Two of these sit side by side under the user's fingertip on a hand-held pen, each working a tiny switch inside.

- Datum: the pen's axis; z outward through the button, in mm.
- Switch: its stem's tip, 0.9 across, stands at z = 1.0, moves 0.2 and needs 1.5 N.
- Window in the pen's shell: 4.7 square with 1.5 corner radii. The shell's surface is at about z = 9.3 at one button and 8.9 at the other.
- Behind the window: a pocket up to z = 6.65, 6 wide across the pen and 13 long, shared by both buttons at a pitch of 6.8.
- The button goes in from inside, may float outward by 0.4, and must not fall out or turn.
- It must be easy to find by touch and by eye.
- 300 a year.

From fingertip to switch there are 9.4 mm to bridge, and a single PETG print does it: cap, flange and pusher.

The cap is 4.2 mm square and has 0.25 mm of clearance all round in its 4.7 mm window. Its rounded corners would let it turn about 23° there, so the flange has to stop it sooner. It ends at z = 10.4, 1.1 to 1.5 mm proud of the shell, where a finger finds it; a 0.5 mm chamfer softens the edge. Orange filament makes it easy to see.

The flange measures 5.8 × 5.4 × 1 mm. It catches behind the window on all four sides and leaves 1 mm to its neighbour in the shared pocket. Between the pocket's walls, 6 mm apart, it can turn about 12° either way and no further: the button may sit that much askew, but it can't turn round, and its round pusher works the switch at any angle. Its top at z = 6.25 gives the 0.4 mm of float.

A pusher 2.8 mm across reaches down to the stem at z = 1.0, wide enough to meet it despite the play. The piece is printed with its face on the bed and the pusher upright, with support under the flange.

The part in build123d (millimetres):

```python
"""Top button."""

from build123d import *

BUTTON_SIZE = 4.2
BUTTON_TOP = 10.4
BUTTON_SEAT = 6.25
BUTTON_FLANGE = (5.8, 5.4, 1)
PEN_BOARD_TOP = -0.6
SWITCH_BODY = (3, 2.5, 1.2)
TOP_STEM = 0.4
UP = (Align.CENTER, Align.CENTER, Align.MIN)
foot = PEN_BOARD_TOP + SWITCH_BODY[2] + TOP_STEM

length, width, thick = BUTTON_FLANGE
with BuildPart(mode=Mode.PRIVATE) as cap:
    with BuildSketch(Plane.XY.offset(BUTTON_SEAT)):
        RectangleRounded(BUTTON_SIZE, BUTTON_SIZE, 1.3)
    extrude(amount=BUTTON_TOP - BUTTON_SEAT)
    chamfer(cap.faces().sort_by(Axis.Z)[-1].edges(), 0.5)
    with BuildSketch(Plane.XY.offset(BUTTON_SEAT)):
        RectangleRounded(length, width, 1.3)
    extrude(amount=-thick)
    if foot < BUTTON_SEAT - thick - 0.01:
        with Locations((0, 0, foot)):
            Cylinder(1.4, BUTTON_SEAT - foot, align=UP)

result = cap.part
```
